On the kiosk's roof stands a round, lit sign. Design its side wall; 200 are needed a year.

Datum is the front of the upright steel board that carries the sign, and the sign's axis. A steel disc, 297 across and 1.5 thick, lies on the board and is welded to it; your part sits round the disc. On the disc sits a lamp, 220 across and 6 high. The front is closed by an acrylic disc, 296.6 across and 5 thick, flush with your part's front edge and lit evenly from behind. A flat acrylic bezel, 300 outside and 278 inside, covers the joint.

The sign may stand out 80 mm from the board. Front disc and trim weigh about half a kilogram. Indoors; deep pink.

The wall only has to hold two discs apart and keep light in. A strip of 1.5 mm DC01, rolled and closed with one welded seam, does that. Spinning or drawing a pot would need a tool for 200 pieces.

The discs fix the diameter. The bore is 297 mm, so the back disc fits for welding and the front disc has 0.2 mm of play all round. The outside becomes 300 mm, flush with the bezel. The flat strip is π × 298.5 = 938 mm long.

Depth is my choice: 64 mm. Behind the front disc that leaves 64 − 5 − 7.5 = 51.5 mm above the lamp, in which single light points can blend, and the sign stays well inside its 80 mm.

The rims are chamfered by 0.3 mm, because paint draws thin on a sharp cut edge.

The part in CadQuery (millimetres):

```python
"""Sign drum. A rolled band; the back is welded in and the face bonded."""

import cadquery as cq

EDGE_BREAK = 0.3  # on the strip's two long edges, which are brushed before rolling and welding

SHEET = 1.5
DRUM_R = 150
DRUM_DEEP = 64

result = (
    cq.Workplane("XY")
    .circle(DRUM_R)
    .circle(DRUM_R - SHEET)
    .extrude(DRUM_DEEP)
    .edges("%CIRCLE")
    .chamfer(EDGE_BREAK)
)
```
